In a driverless heavy-load vehicle each caster hangs under a 20 mm steel deck. The deck's outer edge is welded to a girder; its inner edge needs a support, which is this part. Heights are from the floor.

- Two bulkheads, 696 mm apart face to face, take its ends.
- The deck lies at 314 to 334 mm and meets it along the whole length.
- Caster load 44 kN, 130 mm from the deck's inner edge and 270 mm from the girder, 78 mm off mid-length, measured to its swivel axis. The wheels trail that axis by 70 mm, to any side.
- On the other face a spring shelf at 312 to 337 mm is welded on, over 308 mm from one bulkhead. It pushes up with up to 7 kN. Left and right sides have it at opposite ends.
- The caster swings beneath, up to 267 mm. Covers lie above at 400 mm.
- 24 needed yearly.

With the wheels trailing towards it, the load stands 340 mm from the girder. The deck edge then hands this rib up to 44 × 340/400 = 37.4 kN, so it works as a beam on edge between the bulkheads. Height is what counts, and I use nearly all there is. From 280 to 398 mm it is 118 mm deep, 13 mm over the swinging caster and 2 mm under the covers.

In 12 mm S355 plate the section modulus is 12 × 118²/6 = 27,800 mm³. The 37.4 kN, 270 mm from one end, bends it with 6.2 kNm, or 222 MPa. The spring shelf pushes the same way: all its 7 kN, at the middle of its 308 mm, would add up to 0.7 kNm there. That makes 246 MPa, where S355 yields at 355 MPa. That ignores the deck, which acts as a flange, and the share the bulkheads take directly.

It is a plain laser-cut rectangle of 696 × 118 mm. With no holes and both ends alike, the same piece serves both sides, whichever end the spring shelf is on.

The model, in CadQuery:

```python
"""Deck rib, drawn lying flat: x runs along it from mid-length, y is the height over the floor, z the thickness."""

import cadquery as cq

TOP = 400
BULK_T = 12
AXLE_Y = 1140
END_Y = 1848
ROOM_T = 12
RIB_Z = (280, TOP - 2)
BAY_HALF = (END_Y - AXLE_Y - BULK_T) / 2


def make_deck_rib():
    return (
        cq.Workplane("XY")
        .center(0, sum(RIB_Z) / 2)
        .rect(2 * BAY_HALF, RIB_Z[1] - RIB_Z[0])
        .extrude(ROOM_T)
    )


result = make_deck_rib()
```
